We need a barrier between a capacitor can and the underside of a circuit board. The can is 16 mm across and 40 long, 42 at most, and lies along the board. A silicone stripe, 30 x 7 mm, beds it on your part, and your part is fixed to the board. There is 0.3 mm of height for it. The can's leads rise 2.5 mm beyond one end and must stay free.

In a shipping shock the 15 g can pulls along the board with 15 N, all through your part. A converter above may heat the board's underside to about 110 °C for some seconds. The material must be V-0. Each pack has two cans, so we need 400,000 a year.

Polycarbonate film, V0, suits this: it insulates, and 110 °C is below the point where it softens. It is 0.25 thick, inside the 0.3 allowed, and is cut on a steel-rule die from adhesive-backed roll, which is cheap for a flat piece in these numbers.

The length of 42 covers the longest can and ends 2.5 short of the leads' centres. With a film of 40, a can of 42 would stand out 2 beyond it at the end away from its leads. The film is the same either way round, and is stuck to the board with its middle 23.5 from the leads' centres, so that the extra 2 lies at that end. The width of 8 leaves 0.5 beside the silicone on each side. It needn't be wider, because the can is round: 4 mm from its top line the surface has already fallen by 1.07. The shock spreads over 42 x 8 = 336 mm², or 0.045 MPa on the adhesive. Corners have a radius of 1, so that they don't lift and the die is easy to bend.

The model, in CadQuery:

```python
"""Insulator."""

import cadquery as cq

INSULATOR = (42, 8, 0.25)  # as long as the longest can
LABEL_R = 1


def die_cut(length, width, thickness):
    return (
        cq.Workplane("XY")
        .rect(length, width)
        .extrude(thickness)
        .edges("|Z")
        .fillet(LABEL_R)
    )


result = die_cut(*INSULATOR)
```
